This is the middle shell of a swallowable swimming camera. Stations are millimetres behind the nose tip; heights are from the axis.

- Front face at station 9.25, 15.6 across, pressing a 14 × 1 O-ring. A 12.8 spigot with a flat 6.1 up enters 1.6.
- Rear face at station 34.1, 13.6 across, pressing an 11 × 1 O-ring. A 10.4 spigot with a flat 4.9 up enters 1.5.
- An electronics stack, 12.8 across with the same flat as the front spigot, slides in from the front and ends at 20.25; allow 0.2 end play. Along its whole length it is cut back on both sides to 5.4 from the axis, 2.1 wide at axis height, to pass whatever holds the wire guards' legs. Contacts behind it need a 6 opening.
- A 9.8 coil enters from behind.
- Each side: a 0.6 wire guard, its leg at station 12.6 ending 6.3 from the axis, its tip bedded 7.3 out and up to 2.5 ahead.
- Belly, station 26: a 4 mm trim disc, up to 1 thick, fitted from outside, top at 6.2 below the axis.
- A 50 N bite; watertight; as light as possible.
- 20 a year.

The shell must float and still take a bite, so its wall is 0.9 mm at both waist and hip. I estimate 50 to 60 MPa at 60 N, against about 80 in bending for medical resin but only 50 to 65 in plain tension; the margin is thin and needs a test.

It is printed upright in resin, which suits 20 a year and allows the cored stern. No hole passes the wall. Each guard's leg ends in a blind boss with 0.6 mm of resin under it, drilled after printing, and its tip lies in a shallow bed so that it cannot turn. The trim disc's well also has a 0.6 mm floor.

The 13 mm bore has a flat at 6.2 that clocks both nose and stack. A 0.6 mm rib at station 20.45 stops the stack and leaves 11.8 mm open for the contacts. Round the 10.6 mm rear seat the stern is cored out to save weight. A 0.2 mm chamfer leads the nose in.

The model, in FreeCAD:

```python
"""Barrel. No hole passes its wall, which is as thick as still floats. 60 N between two teeth bend it with 50 MPa in the hip and under 60 anywhere,
where medical resin breaks in bending at 80. It is swallowed whole, and is no more proof against chewing than other printed capsules."""

import math
import FreeCAD as App
import Part
from FreeCAD import Vector

NOSE_CURVE = [(0, 3.2), (3, 6.4), (8.5, 7.9)]
FLARE_R = 7.8
WAIST_R, WAIST_FROM, WAIST_TO = 7.4, 13.5, 22.5
HIP_R, HIP_FROM, HIP_TO = 7.75, 25, 28.5
STERN_CURVE = [(HIP_TO, HIP_R), (31.5, 7.6), (34.1, 6.8), (36.4, 5.3), (38, 3.1)]
STERN_SLOPE = -2.5
BEADS = [(21, WAIST_R), (HIP_TO, HIP_R)]
BEAD_R, BEAD_PROUD = 1.1, 0.1
LIP_X, LIP_R, LIP_ROUND = 9.8, 7.9, 0.4
NOSE_END_X = NOSE_CURVE[-1][0]
BARREL_END_X, HULL_LENGTH = STERN_CURVE[2][0], STERN_CURVE[-1][0]
CORD, GLAND = 1, 0.75
WHITE_RING_BORE = 14
BARREL_X = NOSE_END_X + GLAND
AXIS_Z = WHITE_RING_BORE / 2 + CORD
WALL, BARREL_WALL, LEAD_IN = 0.6, 0.9, 0.2
GLUE, PLAY = 0.1, 0.05  # radial gap of a printed seat; oversize of a drilled hole
BORE_R, KEY_Z = WAIST_R - BARREL_WALL, 6.2  # the barrel's bore and its key flat
NOSE_LAP, STERN_LAP = 1.6, 1.5
STERN_BORE_R, STERN_KEY_Z = 5.3, 5
SHOULDER_R, TAKE_UP = 5.9, 0.2  # a rib behind the driver board, and the stack's end play, which the coil's probes take up
HIP_BORE_R = HIP_R - BARREL_WALL
STERN_ROOM = [(23.5, BORE_R), (25.5, HIP_BORE_R), (29, HIP_BORE_R), (32.6, 6.65), (33.4, 6.4), (33.4, STERN_BORE_R + WALL),
              (32.9, STERN_BORE_R + WALL), (32.9, STERN_BORE_R)]  # cored round the bobbin's seat
KEEL_D = 4
HIP_WELL_X = 26
HIP_WELL_Z = -6.2
WELL_R = (KEEL_D + GLUE) / 2
CONTACT_X = 12.6
CONTACT_D = 0.6
CONTACT_BEND_R = 0.6
CONTACT_ARM = 1.6
CONTACT_BED_Y = 7.3
CONTACT_INNER_Y, CONTACT_BOSS_Y, CONTACT_BOSS_D = 6.3, 5.5, 1.9  # the leg ends in a blind boss
BOARD_T = 0.3
CELL_T = 2.7
SPRING_FITTED = 1.7
RADIO_X = BARREL_X + NOSE_LAP
CAGE_X, CAGE_LENGTH = RADIO_X + BOARD_T, 2 * (SPRING_FITTED + CELL_T)
DRIVER_X = CAGE_X + CAGE_LENGTH
SHOULDER_X = DRIVER_X + BOARD_T + TAKE_UP
ORIGIN, AFT = Vector(0, 0, 0), Vector(1, 0, 0)


def vectors(points):
    """Points of a profile, given as station and radius."""
    return [Vector(x, r, 0) for x, r in points]


def line(start, end):
    return Part.makeLine(*vectors([start, end]))


def arc(points):
    return Part.Arc(*vectors(points)).toShape()


def spline(points, start_tangent, end_tangent):
    curve = Part.BSplineCurve()
    curve.interpolate(Points=vectors(points), InitialTangent=start_tangent, FinalTangent=end_tangent)
    return curve.toShape()


def turned(edges):
    """The solid of a closed profile revolved about the capsule's axis."""
    return Part.Face(Part.Wire(edges)).revolve(ORIGIN, AFT, 360)


def keyed(x, radius, flat, length):
    """A cylinder along the capsule with a key flat on top."""
    cylinder = Part.makeCylinder(radius, length, Vector(x, 0, 0), AFT)
    return cylinder.common(Part.makeBox(length, 3 * radius, 3 * radius, Vector(x, -1.5 * radius, flat - 3 * radius)))


def skin():
    """The outer shape of the hull, from which nose, barrel, bobbin and cap are cut."""
    run, rise = WAIST_FROM - BARREL_X, FLARE_R - WAIST_R
    flare_arc_r = (run ** 2 + rise ** 2) / (2 * rise)  # tangent to the waist
    half = math.atan2(rise, run)
    flare_mid = (WAIST_FROM - flare_arc_r * math.sin(half), WAIST_R + flare_arc_r * (1 - math.cos(half)))
    return turned([
        Part.makePolygon(vectors([NOSE_CURVE[0], (0, 0), (HULL_LENGTH, 0), STERN_CURVE[-1]])),
        spline(STERN_CURVE, AFT, Vector(1, STERN_SLOPE, 0)),
        line((HIP_FROM, HIP_R), STERN_CURVE[0]),
        spline([(WAIST_TO, WAIST_R), (HIP_FROM, HIP_R)], AFT, AFT),
        line((WAIST_FROM, WAIST_R), (WAIST_TO, WAIST_R)),
        arc([(WAIST_FROM, WAIST_R), flare_mid, (BARREL_X, FLARE_R)]),
        line(NOSE_CURVE[-1], (BARREL_X, FLARE_R)),
        arc(NOSE_CURVE),
    ])


def skin_between(x0, x1):
    return skin().common(Part.makeBox(x1 - x0, 3 * AXIS_Z, 3 * AXIS_Z, Vector(x0, -1.5 * AXIS_Z, -1.5 * AXIS_Z)))


def belly_plug(x, z, radius):
    """An upright cylinder from a height down through the belly."""
    return Part.makeCylinder(radius, AXIS_Z, Vector(x, 0, z), Vector(0, 0, -1))


shell = skin_between(BARREL_X, BARREL_END_X)
well_boss = shell.common(belly_plug(HIP_WELL_X, HIP_WELL_Z + WALL, WELL_R + WALL))
stern_x, room_x = STERN_ROOM[-1][0], SHOULDER_X + WALL

rings = [Part.makeTorus(radius + BEAD_PROUD - BEAD_R, BEAD_R, Vector(x, 0, 0), AFT) for x, radius in BEADS]
rings.append(Part.makeTorus(LIP_R - LIP_ROUND, LIP_ROUND, Vector(LIP_X, 0, 0), AFT))
barrel = shell.fuse(rings).removeSplitter()

barrel = barrel.cut(keyed(BARREL_X, BORE_R, KEY_Z, SHOULDER_X - BARREL_X))
room = turned([
    Part.makePolygon(vectors([*STERN_ROOM[1::-1], (room_x, BORE_R), (room_x, SHOULDER_R), (SHOULDER_X, SHOULDER_R),
                              (SHOULDER_X, 0), (stern_x, 0), *STERN_ROOM[:2:-1]])),
    arc(STERN_ROOM[1:4]),
])
barrel = barrel.cut(room)
barrel = barrel.fuse(well_boss).removeSplitter()
barrel = barrel.cut(belly_plug(HIP_WELL_X, HIP_WELL_Z, WELL_R))
stern_depth = STERN_LAP + GLUE
barrel = barrel.cut(keyed(BARREL_END_X - stern_depth, STERN_BORE_R, STERN_KEY_Z, stern_depth))

# The inner edges of the front end face
rim = [e for e in barrel.Edges
       if all(abs(v.X - BARREL_X) < 1e-4 and math.hypot(v.Y, v.Z) < BORE_R + 0.1 for v in e.Vertexes)]
barrel = barrel.makeChamfer(LEAD_IN, rim)

for side in (-1, 1):
    outward = Vector(0, side, 0)
    boss = Part.makeCylinder(CONTACT_BOSS_D / 2, BORE_R + WALL / 2 - CONTACT_BOSS_Y,
                             Vector(CONTACT_X, side * CONTACT_BOSS_Y, 0), outward)
    barrel = barrel.fuse(boss).removeSplitter()
    hole = Part.makeCylinder((CONTACT_D + PLAY) / 2, AXIS_Z,
                             Vector(CONTACT_X, side * (CONTACT_INNER_Y - LEAD_IN), 0), outward)
    barrel = barrel.cut(hole)
    bed_length, bed_width = CONTACT_BEND_R + CONTACT_ARM + CONTACT_D / 2, CONTACT_D + GLUE
    bed_y = min(side * CONTACT_BED_Y, side * (CONTACT_BED_Y + AXIS_Z))
    bed = Part.makeBox(bed_length, AXIS_Z, bed_width, Vector(CONTACT_X - bed_length, bed_y, -bed_width / 2))
    barrel = barrel.cut(bed)

result = barrel
Part.show(result)
```
